Weld spatter and dust must stay off the screw and rails of a slide. Design the fixed cover that runs over them from end to end.

Datum: the slide's middle, x along, y across, z up from its underside.

- The cover rests on the two end plates at z 92. Their inner faces are at x ±250, with M4 threads at x ±257.5, y ±38. The plates are at least 15 mm thick, and at z 80 no more than 99 mm wide.
- The carriage travels round the cover. Inside it, the free channel runs from y -56 to 56 and from z 78 to 100, screw heads included. Only eight of the carriage's own screw heads stand 1 mm up into it, at y ±37.
- The rails lie below, out to y ±57.5, with their tops at z 50.
- Someone may lean a hand on the middle: count on 50 N.

The slide may also hang upright. We need 80 covers a year. The cover comes off for greasing, so it should stand handling without paint.

Only the ends can carry this cover, 515 mm apart between screws. A flat 2 mm sheet would sag about 9 mm under 50 N. Two lips, folded down to 14 mm overall, raise the second moment of area from about 79 to 2,600 mm⁴, and the sag falls to 0.3 mm.

The section is 118 mm wide and reaches from z 80 to 94. That leaves 3 mm to the carriage on each side, once its channel is widened as below, and 2 mm below the lips. Low M4 button heads end near z 96, under the 100 mm limit. The lips are 114 mm apart inside, so they pass over the end plates.

The width comes from the rails: they reach y ±57.5, and the cover ends at ±59. With the same gaps, a channel of y ±56 has room for only 106 mm, which would leave the outer 4.5 mm of each rail bare from above. So the carriage's designer is asked to widen the channel by 6 mm on each side, to y ±62; without that, this cover doesn't fit. The wider channel cuts open the pockets of eight more screw heads, at y ±63; they too end at z 79, 1 mm lower than the lips.

The length is 530 mm, which covers 15 mm of each plate. Four 4.5 mm holes take the screws. Laser-cut and folded 304 needs no coating, so spatter can be scraped off, and two bends need no special tool.

The model, in FreeCAD:

```python
"""Long slide cover."""

import FreeCAD as App
import Part
from FreeCAD import Vector

DOWN = Vector(0, 0, -1)
CLEAR = {3: 3.4, 4: 4.5, 5: 5.5, 6: 6.6, 8: 9, 10: 11, 12: 13.5}  # ISO 273, medium


def both(value):
    return (-value, value)


LONG_STROKE = 300
SADDLE_L = 160
END_H = 92
END_T = 15
OVERRUN = 12
BUMPER_L = 8
COVER_W, COVER_T, COVER_LIP, COVER_SCREW_Y = 118, 2, 14, both(38)  # 1.5 past the rails on each side, for a carriage channel of 124


def rounded_block(length, width, bottom, top, radius):
    """Block centred on the z axis, with its two long top edges rounded."""
    block = Part.makeBox(length, width, top - bottom, Vector(-length / 2, -width / 2, bottom))
    edges = [e for e in block.Edges
             if abs(e.CenterOfMass.x) < 1e-6 and abs(e.CenterOfMass.z - top) < 1e-6]
    return block.makeFillet(radius, edges)


def half_base(stroke):
    return (stroke + SADDLE_L) / 2 + OVERRUN + BUMPER_L


def cover_screws(stroke):
    return [Vector(x, y, END_H + COVER_T)
            for x in both(half_base(stroke) + END_T / 2) for y in COVER_SCREW_Y]


stroke = LONG_STROKE

top = END_H + COVER_T
length = 2 * (half_base(stroke) + END_T)

# Bent sheet, with an inner bend radius of COVER_T
outer = rounded_block(length, COVER_W, top - COVER_LIP, top, 2 * COVER_T)
inner = rounded_block(length + 2, COVER_W - 2 * COVER_T, top - COVER_LIP - 1, top - COVER_T, COVER_T)
cover = outer.cut(inner)

holes = [Part.makeCylinder(CLEAR[4] / 2, COVER_T, p, DOWN) for p in cover_screws(stroke)]

result = cover.cut(holes).removeSplitter()
Part.show(result)
```
